Background: long graphics cards in a server are held at one end by a bracket. The other end has a bolted-on extender that needs something to stand on.

Datum: x 0 at the middle of the extender, y 0 just before a joint strip on the chassis floor, z 0 on that floor; mm.

1. The extender lies at z 25 and takes two M3 screws from above, at x ±18.5, y -12.
2. The joint strip begins at y 0.2. The card itself ends at y -17.8.
3. With the server on a bench, half of a 1.5 kg card rests here: 7.5 N down.
4. Oil flows along y and should pass through.
5. Assembly works from above, on a floor that is open below.
6. Three per server, which makes 6,000 a year.

The support is a C of 1.0 galvanised steel, 45 wide, with foot and top both bent toward the card. That keeps it between the strip and the card's end: it uses y 0 to -15.5. Stamping in a progressive die suits 6,000 a year.

The extender's screws go into collars drawn down from the top and tapped M3, 2.1 deep in all.

A window of 32 x 11 in the web lets the oil through. It leaves 13 of width, and the load stands 11.5 from the web's middle: 7.5 x 11.5 / (13 x 1² / 6) = 40 MPa, low for this steel.

Two rivets hold the foot at x ±9. The top would hide them, so it has two openings, each 8 wide, straight above them for the riveting tool.

The part in FreeCAD (millimetres):

```python
"""Card support. Here z 0 is the underside of the 1 mm floor sheet, 1 mm below the brief's z 0."""

import math

import FreeCAD as App
import Part
from FreeCAD import Vector

T = 1  # sheet, and its inside bend radius
RIVET_HOLE = 3.1
RIVETS = [(-9, -9), (9, -9)]
TAIL_SCREWS = [(-18.5, -12), (18.5, -12)]
COLLAR_H = 1.1

top = 26


def point(y, z):
    return Vector(-45 / 2, y, z)


def line(a, b):
    return Part.LineSegment(point(*a), point(*b)).toShape()


def bend(a, b, center, radius, angle):
    """Arc from a to b, with its middle at the given angle from +Y."""
    angle = math.radians(angle)
    middle = (center[0] + radius * math.cos(angle), center[1] + radius * math.sin(angle))
    return Part.Arc(point(*a), point(*middle), point(*b)).toShape()


low = (-2 * T, 3 * T)
high = (-2 * T, top - 2 * T)
profile = Part.Wire([
    line((-15, T), (-2 * T, T)),
    bend((-2 * T, T), (0, 3 * T), low, 2 * T, -45),
    line((0, 3 * T), (0, top - 2 * T)),
    bend((0, top - 2 * T), (-2 * T, top), high, 2 * T, 45),
    line((-2 * T, top), (-15.5, top)),
    line((-15.5, top), (-15.5, top - T)),
    line((-15.5, top - T), (-2 * T, top - T)),
    bend((-2 * T, top - T), (-T, top - 2 * T), high, T, 45),
    line((-T, top - 2 * T), (-T, 3 * T)),
    bend((-T, 3 * T), (-2 * T, 2 * T), low, T, -45),
    line((-2 * T, 2 * T), (-15, 2 * T)),
    line((-15, 2 * T), (-15, T)),
])
support = Part.Face(profile).extrude(Vector(45, 0, 0))

window = Part.makeBox(32, 2 * T, 19 - 8, Vector(-32 / 2, -1.5 * T, 8))
corners = [e for e in window.Edges if abs(e.tangentAt(e.FirstParameter).y) > 0.9]
support = support.cut(window.makeFillet(2, corners))

slot = Part.makeBox(8, 8.5, T, Vector(-8 / 2, -9.25 - 8.5 / 2, top - T))
corners = [
    e for e in slot.Edges
    if abs(e.tangentAt(e.FirstParameter).z) > 0.9 and e.CenterOfMass.y > -9.25
]
slot = slot.makeFillet(3.9, corners)
for x in (-9, 9):
    support = support.cut(slot.translated(Vector(x, 0, 0)))

for x, y in RIVETS:
    support = support.cut(Part.makeCylinder(RIVET_HOLE / 2, 2 * T + 0.1, Vector(x, y, 0)))

# Drawn out of the sheet and tapped M3.
under = top - T - COLLAR_H
collars = [Part.makeCylinder((3 + T) / 2, COLLAR_H, Vector(x, y, under)) for x, y in TAIL_SCREWS]
threads = [Part.makeCylinder(3 / 2, COLLAR_H + T, Vector(x, y, under)) for x, y in TAIL_SCREWS]
support = support.multiFuse(collars)
for thread in threads:
    support = support.cut(thread)

result = support.removeSplitter()
Part.show(result)
```
